- Inside a gas burner, this piece carries two ceramic plaques and keeps unburnt gas from passing round them.
- It closes off a stainless box, 200 × 144 mm inside, and must be gastight all round.
- The plaques are 97 × 140 mm. They lie side by side, with centres 99 mm apart and evenly placed about the box's centre.
- A soft fibre gasket, squeezed to 2 mm, lies between plaques and seat and needs a flat rim at least 6 mm wide under every edge.
- Gas and air must reach as much of each plaque as possible.
- The box runs at about 200 °C. Each plaque weighs 190 g.
- 1,200 a year: four in each of 300 machines.

This is a flat frame with two windows, so I cut it from 1 mm sheet by laser and leave it unbent. The plaques weigh 380 g together. At 200 °C 304 still has more than half its cold yield strength, which is ample for them, and it welds to the box.

The outside is 199.8 × 143.8 mm. That leaves 0.1 mm a side, enough to drop it in and close enough for a thin gastight weld.

Each window is 83 × 126 mm, centred under its plaque. The gasket then has 7 mm of rim under every edge, 1 mm more than it needs, and 77% of the plaque's area stays open to the gas. Between the windows a bar 16 mm wide supports the inner edges of both plaques and bridges the 2 mm gap between them.

The window corners have a radius of 4 mm. At 1,200 a year a cutting program is enough, and no die has to be paid for.

The part in OpenSCAD (millimetres):

```openscad
// Plaque seat.

$fn = 96;

thin = 1;
plaque = [97, 140];
packing = 2;  // ceramic fibre lies round and between the plaques, which vary by 0.5
burner_room = [2 * plaque[0] + 3 * packing, plaque[1] + 2 * packing];

function about(centre, length) = [centre - length / 2, centre + length / 2];

plaques = [for (u = about(0, plaque[0] + packing)) [u, 0]];

module rounded_rectangle(size, r) {
    offset(r = r)
        square([size[0] - 2 * r, size[1] - 2 * r], center = true);
}

module plaque_frame(t) {
    linear_extrude(height = t)
        difference() {
            square([burner_room[0] - 0.2, burner_room[1] - 0.2], center = true);
            for (p = plaques)
                translate(p)
                    rounded_rectangle([plaque[0] - 14, plaque[1] - 14], 4);
        }
}

// welded gastight into the box, all round
plaque_frame(thin);
```
